Task: the arm that turns a gear sector's rotation into tie-rod travel in a toy car's front axle, and lets a spring centre it. Datum: sector axis at axle height, y rearward, z up, mm. 200,000 a year.

- The sector's shaft comes from above: 5.8 round with 4.8 flats, from z 7.8 to 3.6, with a pilot for a 2.3 mm screw in its end.
- The tie rod lies below, z 1.1 to 4.3, with a 3.2 wide fore-and-aft slot, 13.5 ahead of the axis when straight.
- Housing posts stop the arm at ±36 degrees, 10.5 out, above z 5.
- A hairpin spring of 0.7 wire coils round the axis, bore 5.7, z -2.95 to 2.15. Its legs run forward at x ±3.2, at z -2.6 and 1.8. The arm must push either leg.
- A trim lug stands between the same legs from y -6.85 forward, up to z 4.7.

Torque reaches 81 N mm, of which the spring takes 34 at lock.

The arm rubs on the tie rod, the spring and the stops, so I choose acetal and mould it in one piece, drawn straight along the axis.

The bar lies at z 5 to 7.8, above the tie rod and clear of the trim lug, and meets the stops with its flanks. A 3 mm peg hangs from it into the slot. It carries 81 / 13.5 = 6 N, which gives about 5 MPa at its root.

The hub fits the shaft's flats and continues down as a 5.45 mm spindle that guides the coil. A washer-head screw under it clamps the arm to the shaft and keeps the spring on.

The lug for the spring stands at y -4.3 to -5.9, behind the trim lug. It is only 1.6 mm thick but 5.8 mm wide along the push, so the spring's 6.7 N bends it with under 6 MPa. Each flank starts 0.07 mm proud of its leg at the top of the bar, and the 0.5 degree draft uses that up on the way down: where it meets the legs, the lug just fills the 5.7 mm between them, so as drawn there is no slack at centre. Its tip reaches past the lower leg and ends in ramps, so the spring finds its way on.

The part in FreeCAD (millimetres):

```python
"""Steering arm. About the sector's axis, with z = 0 at axle height."""

import math
import FreeCAD as App
import Part
from FreeCAD import Vector

DRAFT = 1
LEAD_IN = 0.4
ROD_Z = 2.7
STEER_ARM = 13.5
ARM_Z = (5, 7.8)
ARM_FOOT = -3
ARM_PEG = 3
SECTOR_SHAFT, SECTOR_FLATS, SECTOR_FOOT = 6, 4.8, 3.6
HAIRPIN_WIRE = 0.7
HAIRPIN_R = 3.2
HAIRPIN_TURNS = 5.5
HAIRPIN_PITCH = 0.8
HAIRPIN_Z = -2.6
HAIRPIN_TOP = HAIRPIN_Z + HAIRPIN_PITCH * HAIRPIN_TURNS
LUG_HALF, LUG_PAST, LUG_RAMP = HAIRPIN_R - HAIRPIN_WIRE / 2 + 0.07, 1.2, 1.7  # both lugs stand past the spring's legs and end in ramps
SIDES = (1, -1)


def rect(x0, x1, y0, y1, z0, z1, draft=DRAFT):
    """A rectangular block from z0 down or up to z1. It narrows on the way by the draft."""
    inset = abs(z1 - z0) * math.tan(math.radians(draft))
    wires = []
    for z, i in ((z0, 0), (z1, inset)):
        a, b, c, d = x0 + i, x1 - i, y0 + i, y1 - i
        wires.append(Part.makePolygon([Vector(a, c, z), Vector(b, c, z), Vector(b, d, z), Vector(a, d, z), Vector(a, c, z)]))
    return Part.makeLoft(wires, True, True)


def disc(d, z0, z1, draft=DRAFT):
    """A round boss from z0 down to z1. It narrows on the way by the draft."""
    high = z0 - z1
    return Part.makeCone(d / 2 - high * math.tan(math.radians(draft)), d / 2, high, Vector(0, 0, z1))


def spin(profile, centre=Vector(0, 0, 0)):
    """Revolves a profile of (radius, height) about the vertical through centre."""
    points = [centre + Vector(r, 0, z) for r, z in profile]
    face = Part.Face(Part.makePolygon(points + points[:1]))
    return face.revolve(centre, Vector(0, 0, 1), 360)


def double_flat(d, flats, z0, z1, draft):
    block = rect(-(d + 1) / 2, (d + 1) / 2, -flats / 2, flats / 2, z0, z1, draft)
    return disc(d, z0, z1, draft).common(block)


def lug_ramps(start, tip, y0, y1):
    """Points a lug, so that it finds its way between the legs of the centring spring."""
    ramps = []
    for sx in SIDES:
        points = [Vector(sx * LUG_HALF, y0, start), Vector(sx * LUG_HALF, y0, tip), Vector(sx * 0.9, y0, tip)]
        face = Part.Face(Part.makePolygon(points + points[:1]))
        ramps.append(face.extrude(Vector(0, y1 - y0, 0)))
    return ramps


(low, top), hub, tip = ARM_Z, HAIRPIN_TOP + 0.6, HAIRPIN_Z - LUG_PAST - LUG_RAMP

arm = Part.makeBox(4.6, STEER_ARM, top - low, Vector(-2.3, -STEER_ARM, low))
arm = arm.fuse(Part.makeCylinder(2.3, top - low, Vector(0, -STEER_ARM, low))).removeSplitter()
arm = arm.fuse(disc(9, top, hub))
arm = arm.fuse(disc(5.45, hub, ARM_FOOT, draft=0.5))
arm = arm.fuse(spin([(0, low), (ARM_PEG / 2 + 0.03, low), (ARM_PEG / 2, ROD_Z - 1.2), (ARM_PEG / 2 - LEAD_IN, ROD_Z - 1.6), (0, ROD_Z - 1.6)], Vector(0, -STEER_ARM, 0)))
arm = arm.fuse(rect(-LUG_HALF, LUG_HALF, -5.9, -4.3, top, tip, draft=0.5)).removeSplitter()

for ramp in lug_ramps(tip + LUG_RAMP, tip, -6, -4):
    arm = arm.cut(ramp)
arm = arm.cut(double_flat(SECTOR_SHAFT - 0.1, SECTOR_FLATS + 0.1, top, SECTOR_FOOT, 0.5))

# Chamfers the mouth of the sector's socket
mouth = (SECTOR_SHAFT - 0.2) / 2
arm = arm.cut(Part.makeCone(mouth - 0.1, mouth + LEAD_IN, LEAD_IN + 0.1, Vector(0, 0, top - LEAD_IN - 0.1)))
arm = arm.cut(Part.makeCylinder(2.5 / 2, SECTOR_FOOT - ARM_FOOT, Vector(0, 0, ARM_FOOT)))

result = arm.removeSplitter()
Part.show(result)
```
